A disposable plastic chip, 43 x 64 mm and 2.2 mm thick, has to lie in a fixed place over three sprung heater blocks at up to 98 °C. With x and y from the chip's middle and heights from the metal plate below, the chip's underside is at 8 mm. One corner, at +x +y, is cut by 3 mm and must prevent wrong loading. Four 2.53 mm steel pins at ±18, ±28 rise from the plate through the chip; magnets in a frame above pull on them and press the chip down with 9 N. The blocks need a clear 34 x 45 mm opening. A soft sheet, 41 x 51 x 1.5 mm, lies on the plate round the blocks and must be squeezed. Lamps shine level into both long edges of the chip. The plate has screw holes at ±18.5, ±34.5, and a heater unit hangs from screws at ±8, ±29. We build 20 a year.

Heat must stay in the blocks and the chip must not drift as its seat warms. Phenolic laminate insulates, keeps its shape at 98 °C and takes M3 threads directly. It is milled from both sides.

The piece is 44 x 76 mm. The bed is at 8 mm, with 2 mm lands at the two ends only, so both long sides are open to the lamps. The chip stands 0.2 mm above the lands; the frame therefore presses on the chip and never on the nest. One corner of the bed is left filled, and an uncut chip corner can't go down there.

Bed, window and pin holes share a set-up, which ties the pins to the bed. The pin holes are 2.5 mm for a press fit. A recess 1.15 mm deep underneath squeezes the 1.5 mm sheet by 0.35 mm against the plate, which seals out light and drips.

The part in CadQuery (millimetres):

```python
"""Chip nest."""

import math
import cadquery as cq


def corners(dx, dy, x=0, y=0):
    return [(x + i * dx / 2, y + j * dy / 2) for i in (-1, 1) for j in (-1, 1)]


STAGE_Z = 73
CHIP_Z = 81
CHIP_W = 43
CHIP_L = 64
CHIP_KEY = 3  # one corner is cut off and filled in the nest, so that the chip goes in one way only
CHIP_PIN_DX = 36
CHIP_PIN_DY = 56
CHIP_PIN_D = 2.5
CHIP_PINS = corners(CHIP_PIN_DX, CHIP_PIN_DY)
NEST_W, NEST_L, NEST_R, NEST_LAND = 44, 76, 2, 2
NEST_H = CHIP_Z - STAGE_Z
NEST_BED = CHIP_L + 0.6
NEST_WINDOW = (34, 45, 3.5)
NEST_SCREWS = corners(37, 69)
SEAL_SIZE = (41, 51, 3.5)
SEAL_RECESS = 1.15
CARRIER_SCREWS = corners(16, 58)


def rounded(wide, long, radius, height):
    """A block on z = 0 with rounded upright edges."""
    return (
        cq.Workplane("XY")
        .box(wide, long, height, centered=(True, True, False))
        .edges("|Z")
        .fillet(radius)
    )


def keyed(wide, long, play, radius, height):
    """A block whose corner is cut along the chip's key, with that much play outward."""
    cut = (CHIP_W + CHIP_L) / 2 - CHIP_KEY + play * math.sqrt(2)
    x, y = wide / 2, long / 2
    return (
        cq.Workplane("XY")
        .polyline([(-x, -y), (x, -y), (x, cut - x), (cut - y, y), (-x, y)])
        .close()
        .extrude(height)
        .edges("|Z")
        .fillet(radius)
    )


def nest_bed():
    """Open at both sides, so that the lamps shine into the chip's edges."""
    return keyed(NEST_W + 16, NEST_BED, (NEST_BED - CHIP_L) / 2, 1.6, NEST_LAND)


SEAL_POCKET = (SEAL_SIZE[0] + 0.4, SEAL_SIZE[1] + 0.4, SEAL_SIZE[2])

nest = (
    rounded(NEST_W, NEST_L, NEST_R, NEST_H + NEST_LAND)
    .cut(rounded(*NEST_WINDOW, NEST_H + NEST_LAND))
    .cut(nest_bed().translate((0, 0, NEST_H)))
    .cut(rounded(*SEAL_POCKET, SEAL_RECESS))
    .faces(">Z")
    .workplane(origin=(0, 0, 0))
    .pushPoints(NEST_SCREWS + CARRIER_SCREWS)
    .hole(3)
    .pushPoints(CHIP_PINS)
    .hole(CHIP_PIN_D)
)

result = nest
```
